A screwed joint on an underwater motor block must stay tight at 4 m of depth and in a leak test at 0.5 bar from inside, when the joint may open by 0.37 mm between screws. The seal lies in a groove 3.9 mm wide and 2.3 mm deep, with 0.5 mm radii in its floor, under a flat face. With x from the centreline, the groove's middle follows the corners (±105.7, 52.3), (±105.7, 135.9), (±61.7, 187.9) and (±61.7, 311.7), rounded to 8.7, 13.7, 14.3 and 10.7 mm; the third pair bends inward. Chlorinated water outside, warm air inside; 20,000 a year, laid in by hand.

A round section seals at low screw force and can't be laid in upside down. At 3 mm diameter it stands 0.7 mm out of the groove, a squeeze of 23 per cent. If the joint opens by 0.37 mm, 11 per cent is left. That is thin but still contact, and the leak test has to confirm it.

The cord fills about 80 per cent of the groove, so the rubber has somewhere to go when the faces meet.

I mould it in EPDM, which stands chlorinated water, as a closed ring about 870 mm round. Cut cord would need a glued joint, the likeliest place for a leak. Moulded to the groove's own outline, it also lies by itself in the two inward bends, where a plain ring would spring out while the cover is put on.

The model, in build123d:

```python
"""Block gasket. A round cord about z = 0."""

import math
from build123d import *

BLOCK_PLAN = [(106, 52, 9), (106, 136, 14), (62, 188, 14), (62, 312, 11)]
CORD_D = 3
CORD_LINE = 0.3
Z = Vector(0, 0, 1)


def both(half):
    """The whole outline from its right half."""
    return [*half, *[(-p[0], *p[1:]) for p in reversed(half) if p[0]]]


def outline(corners, inset=0, z=0):
    """A closed outline through corners (u, v, radius), drawn in by inset."""
    spots = [Vector(c[0], c[1], z) for c in corners]
    hand = math.copysign(1, sum(a.cross(b).Z for a, b in zip(spots, spots[1:] + spots[:1])))
    turns = []
    for k, corner in enumerate(corners):
        a, b = (spots[k] - spots[k - 1]).normalized(), (spots[(k + 1) % len(spots)] - spots[k]).normalized()
        bend = math.atan2(a.cross(b).Z, a.dot(b))
        tip = spots[k] + Z.cross(a + b) * (hand * inset / (1 + a.dot(b)))
        if len(corner) > 2 and corner[2] and abs(bend) > 1e-6:
            r = max(corner[2] - inset * math.copysign(1, hand * bend), 0.3)
            run = r * math.tan(abs(bend) / 2)
            turns.append((tip - a * run, tip + (b - a).normalized() * (r / math.cos(bend / 2) - r), tip + b * run))
        else:
            turns.append((tip,))
    edges = []
    for turn, following in zip(turns, turns[1:] + turns[:1]):
        edges += [Edge.make_three_point_arc(*turn)] if len(turn) > 1 else []
        edges.append(Edge.make_line(turn[-1], following[0]))
    return Wire(edges)


with BuildPart() as gasket:
    path = outline(both(BLOCK_PLAN), CORD_LINE)
    with BuildSketch(Plane(origin=path @ 0, z_dir=path % 0)):
        Circle(CORD_D / 2)
    sweep(path=path)

result = gasket.part
```
